At each end of a magnet rotor, a ring has to centre the thin sleeve over the magnets and offer metal that can be removed to balance the rotor. It sits on a 14.975 mm shaft seat against the flat end of the core, and at one end a shaft shoulder, 18 mm across, stands 4 mm from the core. The sleeve is 32 mm outside and 31.6 mm inside, and runs about 2.2 mm past the core. The stator's bore is 33 mm. Live wire wraps begin 6.4 mm from the core's end, 17.25 mm from the axis, and must stay 3 mm away. The rotor weighs about 0.4 kg, runs at 6,000 rpm and is balanced to G2.5. Two go in each motor, 12,000 a year.

Steel here would lead the magnets' flux round their ends, so the ring is brass. C360 turns and drills cleanly, and seat face, pilot and bore come from one chucking, so they run true to each other.

The 4 mm width fills the space between core and shoulder. A pilot of 31.56 mm, 2.5 mm long, enters the sleeve with 0.04 mm of play. Behind it the ring steps out to 32 mm and stops the sleeve from wandering.

A square outer corner would come within 2.7 mm of the wire wraps. A 1.2 mm bevel brings that to 3.4 mm.

G2.5 allows 2.5 / 628 x 400 = 1.6 g mm for the rotor, or 0.8 in each ring. A hole 3 mm wide and 3 mm deep, 12 mm from the axis, removes 2.2 g mm. The outer face has room for several, clear of the shaft's shoulder, and 1 mm of brass stays under each if the drill is flat-bottomed. An ordinary drill's point would reach 0.9 mm deeper and leave only 0.1 mm over the core.

CAD program (build123d, mm):

```python
"""Balance ring. Centres and stops the sleeve, and is drilled in its outer face to balance the rotor; z = 0 lies on the core."""

from build123d import *

SEAM = 0.3
CORE_BORE = 15
BALANCE_L, BALANCE_PILOT, BALANCE_PLAY, BALANCE_BEVEL = 4, 2.5, 0.04, 1.2  # the bevel keeps 3 from the wraps on the terminal pins
SLEEVE_D = 32
SLEEVE_WALL = 0.2


def outline(points, plane=Plane.XZ):
    """A closed outline; on the usual plane it is a half section (radius, z) to revolve about Z."""
    with BuildSketch(plane) as sketch:
        Polygon(*points, align=None)
    return sketch.sketch


BALANCE_PILOT_R = (SLEEVE_D - BALANCE_PLAY) / 2 - SLEEVE_WALL
BALANCE_OUTSIDE = [(BALANCE_PILOT_R - SEAM, 0), (BALANCE_PILOT_R, SEAM), (BALANCE_PILOT_R, BALANCE_PILOT), (SLEEVE_D / 2, BALANCE_PILOT),
                   (SLEEVE_D / 2, BALANCE_L - BALANCE_BEVEL), (SLEEVE_D / 2 - BALANCE_BEVEL, BALANCE_L)]
BALANCE_BORE = [(CORE_BORE / 2 + SEAM, 0), (CORE_BORE / 2, SEAM), (CORE_BORE / 2, BALANCE_L - SEAM), (CORE_BORE / 2 + SEAM, BALANCE_L)]

# a hole of 3 x 3 at radius 12 takes off 2.2 g mm; the holes differ from rotor to rotor and are left out
with BuildPart() as ring:
    revolve(outline([*BALANCE_OUTSIDE, *BALANCE_BORE[::-1]]), Axis.Z)

result = ring.part
```
